One shaft carries everything that turns in a 3000 rpm servo motor. Stations are from the mounting face, rearward negative. In front is a standard 19 j6 x 40 end for a 6 x 6 x 32 key, with an M6 end thread; a belt pulls 640 N at +20, and peak torque is 22 N m. A 24 mm lip seal runs at -10 to -18. The front bearing, bore 25, lies from -27 to -42. The magnet core, bore 28 with a 6 mm keyway, lies from -86 to -166, with a 4 mm balance ring at each end. The brake's keyed hub, bore 18, lies from -196 to -229, and the rear bearing, bore 17, from there to -241; it must be held both ways, and a 0.3 mm shim behind it, chosen at assembly, takes up its end play. The resolver's rotor, bore 12, lies from -247 to -273 under an M10 x 1 nut. Bearing centres are 200.5 mm apart. 3,000 a year.

Everything is threaded on from one end or the other, so the diameters fall both ways from a 32 mm collar. The front bearing and the seal come on from the front; core, brake, rear bearing and resolver from the rear.

C45 bar is turned, then ground between centres so that all seats share one axis. The belt bends the shaft most at the front bearing: 640 x 54.5 = 35 N m, or 24 MPa at the 24.4 mm relief groove. Stiffness and standard bores set the sizes, not strength.

The seal's seat is induction-hardened from -10 to -18, after turning and before grinding. At 3000 rpm the lip rubs on the 24 mm diameter at 3.8 m/s, and seal makers ask for at least 45 HRC there; plain C45 bar has about 20, and in that the lip would wear a groove and leak. Induction brings C45 to about 55 HRC; the drawing asks for 45 or more, at least 0.3 mm deep after grinding. The hard band ends 5 mm short of the relief groove at -23, so the quench stays off the groove's sharp corners.

Bearing seats are drawn 0.01 mm over the bore, so the rings don't creep. The core's seat is 28.03 mm, to be shrunk on. Its last 6 mm at the rear are 27.97 mm, so the core finds its key before the seat grips.

A circlip in a groove behind the shim holds the rear bearing's inner ring against the brake hub. Three keyways, 3.5 mm deep, lie in one line.

The part in FreeCAD (millimetres):

```python
"""Shaft."""

import math

import FreeCAD as App
import Part
from FreeCAD import Vector

LEAD_IN = 0.5
PITCH = {3: 0.5, 4: 0.7, 6: 1}
RECESS_FLOOR = -8.5
CARRIER_L = 16
SEAL = (24, 40, 7)  # DIN 3760
FRONT_BEARING = (25, 52, 15)
REAR_BEARING = (17, 40, 12)
SPRING_GAP = 2.5
SPRING_AT = RECESS_FLOOR - CARRIER_L - SPRING_GAP
FRONT_BEARING_AT = SPRING_AT - FRONT_BEARING[2]
SHIM_T = 0.3
LAMINATIONS, LAMINATION_T = 160, 0.5
CORE_L = LAMINATIONS * LAMINATION_T
CORE_FRONT = -86
CORE_REAR = CORE_FRONT - CORE_L
ROTOR_BORE = 28
ROTOR_PRESS = 0.03
CORE_KEY_L, CORE_PILOT_L = 70, 6  # the core finds the key on the pilot, before the seat grips it
BALANCE_T = 4
CORE_KEY_AT = CORE_REAR + CORE_KEY_L / 2
BRAKE_L = 33
BRAKE_BORE = 18
BRAKE_PRESS = 0.03
BRAKE_SEAT = -229
BRAKE_KEY_L, BRAKE_KEY_AT = 20, -209
REAR_BEARING_AT = BRAKE_SEAT - REAR_BEARING[2]
CIRCLIP_GROOVE, CIRCLIP_T, CIRCLIP_GROOVE_W = 16.2, 1, 1.1  # DIN 471
CIRCLIP_AT = REAR_BEARING_AT - SHIM_T - CIRCLIP_T
RESOLVER_L = 26
RESOLVER_BORE = 12
RESOLVER_AT = -247
SHAFT_D = 19
SHAFT_L = 40
KEY_W, KEY_L, KEYWAY_DEPTH, END_TAP = 6, 32, 3.5, 16
KEYWAY_W = KEY_W - 0.03  # P9
COLLAR_D, SPACER_D, BEARING_PRESS = 32, 25, 0.01
TAIL_THREAD = 10
TAIL_END = -285.5
TAIL_RELIEF = (8.4, 2)
RELIEF_W, RELIEF_DEPTH, END_CENTRE_D, TAIL_CENTRE_D = 2, 0.3, 8, 4.25
KEYWAYS = [(SHAFT_D, SHAFT_L / 2, KEY_L), (ROTOR_BORE, CORE_KEY_AT, CORE_KEY_L), (BRAKE_BORE, BRAKE_KEY_AT, BRAKE_KEY_L)]
SHAFT_STEPS = [
    (SHAFT_D, 0),
    (SEAL[0], SPRING_AT + 2),  # induction-hardened to 45 HRC or more from -10 to -18, then ground
    (FRONT_BEARING[0] + BEARING_PRESS, FRONT_BEARING_AT),
    (COLLAR_D, CORE_FRONT + BALANCE_T),
    (ROTOR_BORE + ROTOR_PRESS, CORE_REAR + CORE_PILOT_L),
    (ROTOR_BORE - 0.03, CORE_REAR - BALANCE_T - 2),
    (SPACER_D, BRAKE_SEAT + BRAKE_L),
    (BRAKE_BORE + BRAKE_PRESS, BRAKE_SEAT + 2),
    (REAR_BEARING[0] + BEARING_PRESS, RESOLVER_AT),
    (RESOLVER_BORE - 0.02, RESOLVER_AT - RESOLVER_L + 2),
    (TAIL_THREAD, TAIL_END),
]


def tan(degrees):
    return math.tan(math.radians(degrees))


def half_section(points):
    """Half section of a round piece, from (diameter, z)."""
    corners = [Vector(d / 2, 0, z) for d, z in points]
    return Part.Face(Part.makePolygon(corners + corners[:1]))


def ring_section(bore, outside, z0, z1):
    return half_section([(bore, z0), (outside, z0), (outside, z1), (bore, z1)])


def revolve(section):
    return section.revolve(Vector(0, 0, 0), Vector(0, 0, 1), 360)


def drill_depth(size, thread_l):
    return thread_l + 3 * PITCH[size]


def blind_hole(d, depth, size=None, thread_l=0):
    """A drilled hole down from z = 0, with its point; tapped to a size over thread_l."""
    mouth = [(size, 0), (size, -thread_l), (d, -thread_l)] if size else [(d, 0)]
    return revolve(half_section([(0, 0), *mouth, (d, -depth), (0, -depth - d / 2 / tan(70))]))


def tapped_hole(size, thread_l):
    return blind_hole(size - PITCH[size], drill_depth(size, thread_l), size, thread_l)


def shaft_lead_in(d):
    return 0.8 if d in (SHAFT_D, TAIL_THREAD) else 0.3 if d < SHAFT_D or round(d) == ROTOR_BORE else LEAD_IN


def shaft_relief(d):
    """Diameter and width of the groove between a step and its shoulder."""
    return TAIL_RELIEF if d == TAIL_THREAD else (round(d) - 2 * RELIEF_DEPTH, RELIEF_W)


def shaft_outline():
    """(diameter, z) from the front end: a lead-in on each step, a relief wherever a step meets a larger one."""
    collar = [d for d, _ in SHAFT_STEPS].index(COLLAR_D)
    points, start = [], SHAFT_L
    for k, (d, end) in enumerate(SHAFT_STEPS):
        lead, (neck, width) = shaft_lead_in(d), shaft_relief(d)
        if k < collar:
            points += [(d - 2 * lead, start), (d, start - lead), (d, end + width), (neck, end + width), (neck, end)]
        elif k == collar:
            points += [(d - 2 * lead, start), (d, start - lead), (d, end + lead), (d - 2 * lead, end)]
        else:
            points += [(neck, start), (neck, start - width), (d, start - width), (d, end + lead), (d - 2 * lead, end)]
        start = end
    return points


def keyway(d, z, length):
    """Round-ended keyway in the +y side of a seat, centred on z."""
    y, r = d / 2 - KEYWAY_DEPTH, KEYWAY_W / 2
    z0, z1 = z - length / 2 + r, z + length / 2 - r
    a, b, c, e = Vector(-r, y, z0), Vector(-r, y, z1), Vector(r, y, z1), Vector(r, y, z0)
    outline = Part.Wire([
        Part.LineSegment(a, b).toShape(),
        Part.Arc(b, Vector(0, y, z1 + r), c).toShape(),
        Part.LineSegment(c, e).toShape(),
        Part.Arc(e, Vector(0, y, z0 - r), a).toShape(),
    ])
    return Part.Face(outline).extrude(Vector(0, KEY_W, 0))


shaft = revolve(half_section([(0, SHAFT_L), *shaft_outline(), (0, TAIL_END)]))
shaft = shaft.cut(revolve(ring_section(CIRCLIP_GROOVE, COLLAR_D, CIRCLIP_AT, CIRCLIP_AT + CIRCLIP_GROOVE_W)))
shaft = shaft.cut(tapped_hole(6, END_TAP).translated(Vector(0, 0, SHAFT_L)))
for z, d, way in ((SHAFT_L, END_CENTRE_D, -1), (TAIL_END, TAIL_CENTRE_D, 1)):  # centres, 60 degrees
    shaft = shaft.cut(revolve(half_section([(0, z), (d, z), (0, z + way * d / 2 * tan(60))])))
for d, z, length in KEYWAYS:
    shaft = shaft.cut(keyway(d, z, length))

result = shaft
Part.show(result)
```
